- Stops a pool cleaner's supply cord from being pulled out of the motor housing.
- Datum: the cord's axis, and the flat inner face of the housing wall where the cord comes through.
- Wall: 11 mm hole; the flat face reaches 8.5 mm below the axis and further than that above it.
- Grommet, fixed to the cord: behind the wall it has a neck 8 mm across and 3.2 mm long, then a head 10.7 mm across.
- Access: by hand from below only, after the cord has been pushed in; there is no room for a tool.
- Load: 83 N along the cord when the cleaner is hauled out by its cable, often with a jerk.
- Dry, warm, for the life of the cleaner.
- 50,000 a year.

A flat horseshoe pushed up over the neck fits the access and needs no tool. It is moulded in acetal, which is springy enough to snap on and creeps little under a steady pull.

It is 3 mm thick, so it slides into the 3.2 mm gap between wall and head. The inside is 8.1 mm across; the mouth is 7.2 mm, so each arm gives by 0.4 mm over the neck and then holds. The mouth flares toward the tips to find the neck by feel.

At 12 mm wide it is broader than the 11 mm hole, and it bears on the wall below and above the hole as well. The head rests on roughly 27 mm² of the clip, so 83 N gives about 3 MPa, with plenty left for jerks.

The closed end runs 12 mm below the axis, past the edge of the flat face, and serves as a grip for the fingers.

The model, in CadQuery:

```python
"""Cord clip. Horseshoe that snaps onto the grommet's neck from below, and hands the cord's pull to the flat inner face of the housing wall; it opens toward +x, which is up."""

import cadquery as cq

CLIP_NECK_D = 8
CLIP_WIDTH = 12
CLIP_THICK = 3
CLIP_BARB = 0.4

neck, half = CLIP_NECK_D / 2 + 0.05, CLIP_WIDTH / 2
mouth = CLIP_NECK_D / 2 - CLIP_BARB

opening = (
    cq.Workplane("XY")
    .polyline([(0, -mouth), (3, -mouth), (8, -neck - 0.5), (8, neck + 0.5), (3, mouth), (0, mouth)])
    .close()
    .extrude(CLIP_THICK)
)

clip = (
    cq.Workplane("XY")
    .polyline([(-12, -half), (8, -half), (8, half), (-12, half)])
    .close()
    .extrude(CLIP_THICK)
    .edges("|Z and <X")
    .fillet(2)
    .edges("|Z and >X")
    .fillet(0.5)
    .cut(opening)
    .cut(cq.Workplane("XY").circle(neck).extrude(CLIP_THICK))
)

result = clip
```
